- Datum: the nod axis at the robot's middle plane. Left, forward and up are positive; mm.
- The part carries everything in a robot's head on one servo, which nods it ±23° at up to 240°/s, 6 N m peak.
- Servo output: face at 14 left, pilot 10, four M3 on a 20 circle at 45°.
- Display: back plane 89 forward; M3 on the middle line at 5 and 85 up.
- Camera: same plane; M3 at ±21, 25 down. Both need a cable from behind, at 6 right.
- Rear shell: two M3 from behind at 17 left, 40 and 85 up; seat 52 behind the axis.
- Face shell: M3 upward at 17 left, 38 forward, seat 96 up, for a standoff 55 long that carries the shell; two M3 from below at ±14, 85.5 forward, seat 48.9 down.
- Head and neck weigh about 2 kg. Indoor use, 150 a year.

The servo face looks sideways and the display looks forward, so the carrier is two plates at a right angle. I mill them as one piece from 6061: a joint between them would need screws and alignment, and the loads don't call for 7075.

The side plate is 6 mm thick. The M3 threads for the rear shell and the crown go into its edges, and 6 mm leaves 1.5 mm on each side of a 3 mm hole. The front plate is 7 mm thick and 52 mm wide, so it takes the camera's screws at ±21 and the two chin threads in its lower edge.

A large window in the side plate removes mass above the nod axis, where the servo would have to swing it. Two 12 mm holes in the front plate pass the cables to display and camera.

CAD program (build123d, mm):

```python
"""Head carrier, drawn in the robot's frame: x is left, y is back, z is up from the floor. The nod axis runs along x at y = -12, z = 1530."""

import math
from build123d import *

def polar(r, degrees, u=0, v=0):
    return u + r * math.cos(math.radians(degrees)), v + r * math.sin(math.radians(degrees))


def circle_of(d, count, start=0, u=0, v=0):
    return [polar(d / 2, start + k * 360 / count, u, v) for k in range(count)]


NECK_Y = -12
NOD_Z = 1530
WALL = 2.5
CLEAR = {2: 2.4, 2.5: 2.9, 3: 3.4, 4: 4.5, 5: 5.5, 6: 6.6}  # ISO 273 medium
LEAD_IN = 0.3
SERVO_L = 44
SERVO_PILOT = 10
SERVO_TAPS = circle_of(20, 4, 45)
YOKE_X = 30
FACE_Y = -101
CHIN_Z = 1478.6
CUT = Mode.SUBTRACT
X, Y, Z = Vector(1, 0, 0), Vector(0, 1, 0), Vector(0, 0, 1)


def disc(d, u=0, v=0):
    return Face(Wire.make_circle(d / 2, Plane((u, v, 0))))


def belt(*wheels):
    """The sketch inside tangents and arcs run anticlockwise round circles (u, v, r); a negative r is a hollow, 0 a sharp corner."""
    runs = []
    for (u, v, r), (p, q, s) in zip(wheels, wheels[1:] + wheels[:1]):
        slope = (s - r) / math.hypot(p - u, q - v)
        heading = math.atan2(q - v, p - u) - math.asin(slope if abs(slope) < 1 - 1e-12 else math.copysign(1, slope))
        out = Vector(math.sin(heading), -math.cos(heading))
        runs.append((Vector(u, v) + out * r, Vector(p, q) + out * s, heading))
    edges = []
    for (u, v, r), (_, arrive, before), (leave, end, after) in zip(wheels, runs[-1:] + runs, runs):
        if (leave - arrive).length > 1e-6:
            half = before + ((after - before) % math.tau - (math.tau if r < 0 else 0)) / 2
            edges.append(Edge.make_three_point_arc(arrive, (u + r * math.sin(half), v - r * math.cos(half)), leave))
        if (end - leave).length > 1e-6:
            edges.append(Edge.make_line(leave, end))
    return Face(Wire(edges))


def outline(*corners, r=0):
    """A polygon through corners (u, v) or (u, v, radius)."""
    if sum(a[0] * b[1] - a[1] * b[0] for a, b in zip(corners, corners[1:] + corners[:1])) < 0:
        corners = corners[::-1]
    wheels = []
    for a, b, c in zip(corners[-1:] + corners, corners, corners[1:] + corners[:1]):
        here, radius = Vector(*b[:2]), b[2] if len(b) > 2 else r
        back, on = (Vector(*a[:2]) - here).normalized(), (Vector(*c[:2]) - here).normalized()
        turn = on.cross(back).Z
        centre = here + (back + on) * (radius / abs(turn))
        wheels.append((centre.X, centre.Y, math.copysign(radius, turn)))
    return belt(*wheels)


def rect(u0, u1, v0, v1, r=0):
    return outline((u0, v0), (u1, v0), (u1, v1), (u0, v1), r=r)


def prism(axis, a, b, sketch):
    """A sketch swept from a to b along X (drawn in y, z), Y (in x, z) or Z (in x, y)."""
    plane = Plane.YZ if axis.X else Plane.XZ if axis.Y else Plane.XY
    return Solid.extrude(sketch.moved(Pos(axis * a) * plane.location), axis * (b - a))


def pad(axis, a, b, *sketches):
    add([prism(axis, a, b, s) for s in sketches])


def pocket(axis, a, b, *sketches):
    add([prism(axis, a, b, s) for s in sketches], mode=CUT)


def holes(axis, a, b, d, spots):
    pocket(axis, a, b, *(disc(d, *spot) for spot in spots))


def turned(*corners, mode=Mode.ADD, axis=Axis.Z):
    """Revolves corners (r, h) or (r, h, chamfer) about the axis."""
    points = []
    for a, b, c in zip(corners[-1:] + corners, corners, corners[1:] + corners[:1]):
        here = Vector(*b[:2])
        points += [here + (Vector(*n[:2]) - here).normalized() * b[2] for n in (a, c)] if len(b) > 2 else [here]
    across = Plane(axis.position, z_dir=axis.direction).x_dir
    revolve(Face(Wire.make_polygon([axis.position + across * p.X + axis.direction * p.Y for p in points])), axis, mode=mode)


def pilot_bore(axis, mouth, end, d, u=0, v=0):
    """A bore with a lead-in at its mouth."""
    at, depth = (mouth, u, v) if axis.X else (u, mouth, v) if axis.Y else (u, v, mouth), abs(end - mouth)
    turned((0, 0), (d / 2 + LEAD_IN, 0), (d / 2, LEAD_IN), (d / 2, depth), (0, depth), mode=CUT, axis=Axis(at, axis * (end - mouth)))


EARS = (-21, 21)  # the camera's screws
CARRIER_X, DISPLAY_Z, HEAD_CAMERA_Z = SERVO_L - YOKE_X, 1575, 1515
CARRIER_TOP, CROWN_POSTS = 1626, {(CARRIER_X + 3, -50): 55}
HELMET_POSTS, CHIN_POSTS = [(CARRIER_X + 3, z) for z in (1570, 1615)], [(x, FACE_Y + 3.5) for x in (-14, 14)]

a, b = CARRIER_X, CARRIER_X + 6
with BuildPart() as carrier:
    pad(X, a, b, outline((FACE_Y, 1500), (FACE_Y + 7, 1500), (FACE_Y + 7, 1519, 10.5), (-40, 1512), (8, 1512, 14), (40, 1558, 8), (40, CARRIER_TOP, 4), (FACE_Y, CARRIER_TOP)))
    pad(Y, FACE_Y, FACE_Y + 7, rect(-26, 26, CHIN_Z + WALL, CARRIER_TOP))
    pocket(X, a, b, rect(-82, 20, 1562, 1614, 12))
    pilot_bore(X, a, b, SERVO_PILOT + 0.02, NECK_Y, NOD_Z)
    holes(X, a, b, CLEAR[3], [(NECK_Y + u, NOD_Z + v) for u, v in SERVO_TAPS])
    holes(Y, FACE_Y, FACE_Y + 7, 3, [(0, DISPLAY_Z + v) for v in (-40, 40)] + [(u, HEAD_CAMERA_Z - 10) for u in EARS])
    holes(Y, FACE_Y, FACE_Y + 7, 12, [(-6, DISPLAY_Z), (-6, HEAD_CAMERA_Z - 10)])
    holes(Y, 31, 40, 3, HELMET_POSTS)
    holes(Z, CARRIER_TOP - 9, CARRIER_TOP, 3, CROWN_POSTS)
    holes(Z, CHIN_Z, CHIN_Z + WALL + 9, 3, CHIN_POSTS)

result = carrier.part
```
